Liquid running down the back of a benchtop centrifuge must not drip into its mains inlet or switch. Design a small roof over both that also backs the rear panel there.

Seen from behind, with the inlet's centre as zero: the panel is 1.5 mm aluminium with a slot 59 x 4 mm centred at (15, 34), through which the roof can come out. The inlet's body is 20 x 27.5 mm, with M3 screws at (0, ±20) whose nuts sit behind your part. The switch, 22 x 30 mm at (26, −2), has catches that spring out to 31 mm high just behind the panel. There are 3.1 mm rivet holes at (−23 and 49, −2 and 23). An M4 earth stud goes at (47, 10.5). The floor plate lies 26 mm below zero and a housing flange begins 68 mm to the right. We build 3,000 a year.

One piece of 1.52 mm 5052-H32 does both jobs: a flat frame behind the panel, and a tab bent out of its top edge through the slot. It is laser cut and bent once, with an inside radius of one thickness. The same alloy family as the panel needs no paint, so the earth stud gets bare metal.

The tab is 58 mm wide, which fits the slot and overhangs inlet and switch on both sides. It stands 26 mm out from the panel and has rounded corners.

The tab alone does not keep liquid from the mains parts. It is level, and leaves 1.2 mm of the slot above it, just where the bend curves down inward, so liquid would run through and down the frame's inner side to the live terminals. A bead of neutral-cure silicone, laid from outside after riveting, therefore fills this gap along all 59 mm of the slot and the 0.5 mm at each end of the tab. Neutral cure gives off no acetic acid, which would attack the bare aluminium.

The frame is 86 x 54 mm and ends 0.5 mm above the floor plate. Its opening for the inlet is 1 mm larger than the body, so the M3 nuts clamp panel and frame together. The switch's opening is 36 mm high, because the catches must grip the panel and not this frame.

The model, in OpenSCAD:

```openscad
// Drip tab. Riveted behind the rear panel; its tab comes out over the inlet and the switch.
// After riveting, a bead of neutral-cure silicone seals the slot above the tab and at its ends.
// Seen from behind, x runs to the right and y up; z runs outward from the panel's inner face.
// The inlet's centre, which is the brief's zero, lies at INLET_AT.

$fn = 96;
eps = 0.01;

SHEET = 1.52;
CLEAR = 3.4;  // M3
INLET_AT = [91, 46];  // IEC 60320 C14, screw-on
INLET_CUT = [20, 27.5];
INLET_PITCH = 40;
SWITCH_AT = [117, 44];
SWITCH_CUT = [22, 30];
INLET_SCREWS = [for (s = [-1, 1]) [INLET_AT[0], INLET_AT[1] + s * INLET_PITCH / 2]];
TAB_AT = [106, 80];
TAB_WIDTH = 58;
TAB_REACH = 26;
TAB_ROUND = 4;
RIVETS = [for (y = [68, 140]) for (z = [44, 69]) [y, z]];
PANEL_EARTH = [138, 56.5];

function arc(c, r, from, to, steps = 24) =
    [for (i = [0 : steps]) let (a = from + (to - from) * i / steps)
        c + r * [cos(a), sin(a)]];

// The section of a sheet bent up at a right angle, its flat leg's top at height 0
// and its upright's middle at x = 0; the inside radius is one thickness.
module folded(leg, height, t) {
    c = [-1.5 * t, t];
    polygon(concat(
        [[-leg, -t]],
        arc(c, 2 * t, -90, 0),
        [[t / 2, height], [-t / 2, height]],
        arc(c, t, 0, -90),
        [[-leg, 0]]
    ));
}

module rounded_rectangle(size, r) {
    offset(r = r) square([size[0] - 2 * r, size[1] - 2 * r], center = true);
}

// Round holes to that depth on both sides of z = 0.
module holes(places, d, depth) {
    for (p = places)
        translate(p) cylinder(d = d, h = 2 * (depth + eps), center = true);
}

// The tab in plan, with its outer corners rounded.
module tab_outline() {
    top = SHEET + TAB_REACH;
    hull() {
        translate([-TAB_WIDTH / 2, -2 * SHEET]) square([TAB_WIDTH, SHEET]);
        for (s = [-1, 1])
            translate([s * (TAB_WIDTH / 2 - TAB_ROUND), top - TAB_ROUND])
                circle(r = TAB_ROUND);
    }
}

module tab() {
    intersection() {
        translate([TAB_AT[0] - TAB_WIDTH / 2 - 1, TAB_AT[1], 0])
            rotate([90, 0, 90])
                linear_extrude(TAB_WIDTH + 2)
                    folded(8, SHEET + TAB_REACH + 1, SHEET);
        translate([TAB_AT[0], TAB_AT[1] + SHEET, 0])
            rotate([90, 0, 0])
                linear_extrude(8 + 2 * SHEET) tab_outline();
    }
}

module plate() {
    translate([0, 0, -SHEET])
        linear_extrude(SHEET)
            difference() {
                translate([104, 47.5]) rounded_rectangle([86, 54], 3);
                translate(INLET_AT)
                    rounded_rectangle([INLET_CUT[0] + 1, INLET_CUT[1] + 1], 1);
                translate(SWITCH_AT)
                    rounded_rectangle([SWITCH_CUT[0] + 2, SWITCH_CUT[1] + 6], 1);
            }
}

difference() {
    union() {
        tab();
        plate();
    }
    holes(INLET_SCREWS, CLEAR, SHEET);
    holes([PANEL_EARTH], 4, SHEET);
    holes(RIVETS, 3.1, SHEET);
}
```
